- Job: lower half of the clamp that holds a nutrunner's barrel on a robot's tool plate. A cap closes it from above.
- Datum: the plate's face, and the middle of the clamp's place on it; x is across the barrel, y along it.
- Barrel: Ø64, axis 38 mm above the plate, along y.
- Plate: 120 mm wide. M6 screws come up through it at x ±33, y ±20 mm and reach 8.5 mm past its face. Two 5 mm pins stand 6 mm proud at x ±33, y 0.
- Cap: M6 screws at x ±39.5, y ±16 mm, reaching down to 28 mm above the plate.
- Load: the nutrunner's reaction pushes or pulls the barrel by up to 2.2 kN, square to the plate.
- The cap must grip the barrel before it meets this part.
- Along y there is room for 70 mm.
- Workshop air, oil. 2,000 a year.

Two flat faces and a half-round seat make this a block to mill, from 6061-T6, nickel plated against oil and handling. At 2,000 a year, with tight pin holes, a casting would need the same cuts anyway.

The block is 92 by 54 mm and 37.5 high. Its top lies 0.5 mm below the barrel's axis, so a cap that stops as far above it leaves a gap and grips the barrel. The Ø64 seat is finished with a ball mill and leaves a 6 mm floor over the plate.

Beside the seat 14 mm of metal remain at the top, which gives room for the cap's M6 threads, 12 mm deep. From below, four M6 threads are 11 mm deep. The 2.2 kN pull is 0.55 kN a screw.

One pin hole is round. The other is drawn out by 1 mm toward it, so that both pins always enter and still fix the barrel's direction.

The model, in FreeCAD:

```python
"""Saddle. The origin lies on the robot's tool face: from there the plate's face is at z = 28, and the middle of the clamp's place at x = 0, y = -104."""

import FreeCAD as App
import Part
from FreeCAD import Vector

SEAT = 0.01
PIN_SLOT = 1  # what a dowel may shift toward the dowel or spigot that it is paired with
METRIC = {6: {"pitch": 1, "core": 5}}
RUN_OUT = 2.5  # pitches of tap drill under a blind thread
PLATE = 28
GUN_Z = 66
GUN = 32
SADDLE_Y = -104
SADDLE_LONG = 54
SADDLE_WIDE = 92
SADDLE_GAP = 1
SADDLE_HOLES = 33
HOLE_STEP = 20
CAP_HOLES = (39.5, 16)
SPARE = 5
BLOCK_PIN = 12
BLOCK_SCREW = (6, 16)
BLOCK_THREAD = 11
CAP_SCREW = (6, 30)

UP = Vector(0, 0, 1)
DOWN = Vector(0, 0, -1)


def block_holes(x, y, rows=(-1, 1)):
    return [(side * x, y + row * HOLE_STEP) for side in (-1, 1) for row in rows]


def cap_holes():
    return [(side * CAP_HOLES[0], SADDLE_Y + row * CAP_HOLES[1]) for side in (-1, 1) for row in (-1, 1)]


def tapped(d, depth, at, way):
    return [
        Part.makeCylinder(d / 2, depth, at, way),
        Part.makeCylinder(METRIC[d]["core"] / 2, depth + RUN_OUT * METRIC[d]["pitch"], at, way),
    ]


def reamed(d, depth, at, way):
    return [
        Part.makeCylinder(d / 2, depth, at, way),
        Part.makeCylinder(d / 2 - 0.1, depth + 1, at, way),
    ]


def dowel_slot(pair, d, z, depth):
    """pair: a dowel or spigot that locates, and a dowel that clocks. The second one's hole is drawn out to a slot, so that both always go in."""
    first, second = [Vector(x, y, z) for x, y in pair]
    along = (second - first).normalize()
    across = UP.cross(along)
    r = d / 2 + SEAT
    a = second - along * (PIN_SLOT / 2)
    b = second + along * (PIN_SLOT / 2)
    wire = Part.Wire([
        Part.LineSegment(a - across * r, b - across * r).toShape(),
        Part.Arc(b - across * r, b + along * r, b + across * r).toShape(),
        Part.LineSegment(b + across * r, a + across * r).toShape(),
        Part.Arc(a + across * r, a - along * r, a - across * r).toShape(),
    ])
    return Part.Face(wire).extrude(UP * depth)


def block_dowel_holes(x, y):
    pair = block_holes(x, y, [0])
    holes = []
    for at in pair:
        holes += reamed(SPARE, BLOCK_PIN / 2, Vector(*at, PLATE), UP)
    holes.append(dowel_slot(pair, SPARE, PLATE, BLOCK_PIN / 2))
    return holes


def gun_seat():
    return Part.makeCylinder(GUN, SADDLE_LONG, Vector(0, SADDLE_Y - SADDLE_LONG / 2, GUN_Z), Vector(0, 1, 0))


top = GUN_Z - SADDLE_GAP / 2
part = Part.makeBox(SADDLE_WIDE, SADDLE_LONG, top - PLATE,
                    Vector(-SADDLE_WIDE / 2, SADDLE_Y - SADDLE_LONG / 2, PLATE))
cuts = [gun_seat()]
for x, y in block_holes(SADDLE_HOLES, SADDLE_Y):
    cuts += tapped(BLOCK_SCREW[0], BLOCK_THREAD, Vector(x, y, PLATE), UP)
for x, y in cap_holes():
    cuts += tapped(CAP_SCREW[0], BLOCK_THREAD + 1, Vector(x, y, top), DOWN)
cuts += block_dowel_holes(SADDLE_HOLES, SADDLE_Y)
for tool in cuts:
    part = part.cut(tool)

result = part.removeSplitter()
Part.show(result)
```
